A glove's nylon hand shell ends in a thin, cut edge where the thumb comes out, and this trim piece covers and stiffens that edge so that it neither chafes the liner nor cracks when the shell is sprung open. Taking the centre of the shell's ball as datum and the thumb's direction as axis, the ball has an outer radius of 18.2 mm and a wall of 1.2 mm, and is cut off square 6.8 mm up; the gloved thumb, 30 mm thick, leaves at 8 mm. The palm stays bare toward the fingers from a plane 4.9 mm in front of the datum; as the thumb leans forward, this plane is only 2.5 mm in front of its axis at 8 mm up. The shell's main body cuts across the ball on the inner side, toward the wrist the shell swells out past the ball up to a height of 2.2 mm, and sixty pieces a year are wanted.

The piece is a band of the same ball, 1.2 mm thick, lying on the shell's outside. It reaches 5.5 mm down from the thumb's plane, which leaves 4.3 mm of overlap to glue and doubles the wall at the edge. That ends it 0.3 mm above the shell's swelling toward the wrist.

At the top a lip turns inward over the cut edge. It ends at a radius of 15.7 mm, 0.1 mm short of the shell's inner face, so the edge is covered almost to its inner corner and the lip doesn't press on the liner.

It is no full ring. It stops where the palm is bare, and is trimmed 0.3 mm clear of the shell's main body.

PA12 matches the shell, so both flex and take glue alike. Sintered from powder, the curved band needs no supports, and it can share the shell's build.

The part in CadQuery (millimetres):

```python
"""Thumb collar. It lies on the shell's ball, about the axis of the thumb's base. Its origin is on the thumb's plane, 8 mm above the ball's centre, and z runs out along the thumb."""

import math
import cadquery as cq

SHELL_T = 1.2
PALM = [  # x, y, top, width, thickness on the thumb's and on the little finger's side, turn, lean
    (-15, 2.5, -21.5, 99, 23, 20, 0, 0), (-25, 2.5, -21.5, 97, 26, 20, 0, 0), (-38, 0, -21.5, 92, 30, 20, 0, 0), (-51, -4.5, -23.5, 83, 36, 24, 3, 2),
    (-62, -8, -26, 72, 41, 32, 10, 6), (-71, -10, -27, 69, 43, 40, 17, 11), (-80, -11.5, -27, 68, 43, 42, 22, 15)]
PALM_FREE, PALM_FREE_Z = [(-53, 70), (-53, -70), (0, -70), (0, 34), (-33, 34), (-33, 70)], -39  # here the shell leaves the palm free
THUMB_BASE, THUMB_BASE_WAY, THUMB_BASE_R, BALL_R = (-55.5, 27, -57.5), (0.3, 0.9, -0.3), 15, 17  # where the thumb leaves its ball
RIM_T, RIM_DEPTH = 1.2, 5.5  # collar round it


def polar(r, angle, x=0, y=0):
    return x + r * math.cos(math.radians(angle)), y + r * math.sin(math.radians(angle))


def girth(x, y, top, width, thumb_side, little_side, turn, lean, out=0.0):
    """The outline round the hand: two round ends under a flat back, larger by out."""
    r1, r2 = thumb_side / 2, little_side / 2
    a, b = (width / 2 - r1, -r1), (r2 - width / 2, -r2)
    under = 270 - 2 * math.degrees(math.atan2(r1 - r2, a[0] - b[0]))
    first = [polar(r1 + out, t, *a) for t in (90, (under - 270) / 2, under - 360)]
    second = [polar(r2 + out, t, *b) for t in (under, (under + 90) / 2, 90)]
    outline = (
        cq.Workplane("YZ")
        .moveTo(*first[0])
        .threePointArc(first[1], first[2])
        .lineTo(*second[0])
        .threePointArc(second[1], second[2])
        .close()
        .val()
    )
    return outline.moved(cq.Location((x, y, top - r1), (0, -lean, turn)) * cq.Location((0, 0, r1)))


def palm_body(out=0.0):
    return cq.Solid.makeLoft([girth(*row, out) for row in PALM])


BASE = cq.Location(cq.Plane(THUMB_BASE, normal=THUMB_BASE_WAY))
BALL_DEPTH = math.sqrt(BALL_R ** 2 - THUMB_BASE_R ** 2)


def free_palm():
    return cq.Workplane("XY").workplane(offset=PALM_FREE_Z).polyline(PALM_FREE).close().extrude(-60).val()


def on_ball(out, z):
    return math.sqrt((BALL_R + out) ** 2 - (BALL_DEPTH + z) ** 2), z


collar = (
    cq.Workplane("XZ")
    .moveTo(*on_ball(SHELL_T + RIM_T, -RIM_DEPTH))
    .threePointArc(on_ball(SHELL_T + RIM_T, -RIM_DEPTH / 2), on_ball(SHELL_T + RIM_T, 0))
    .lineTo(*on_ball(0.8, 0))
    .lineTo(*on_ball(0.1, -RIM_T))
    .lineTo(*on_ball(SHELL_T, -RIM_T))
    .threePointArc(on_ball(SHELL_T, -RIM_DEPTH / 2), on_ball(SHELL_T, -RIM_DEPTH))
    .close()
    .revolve(360, (0, 0, 0), (0, 1, 0))
    .cut(cq.Workplane(obj=palm_body(SHELL_T + 0.3).moved(BASE.inverse)))
    .cut(cq.Workplane(obj=free_palm().moved(BASE.inverse)))
)

result = collar
```
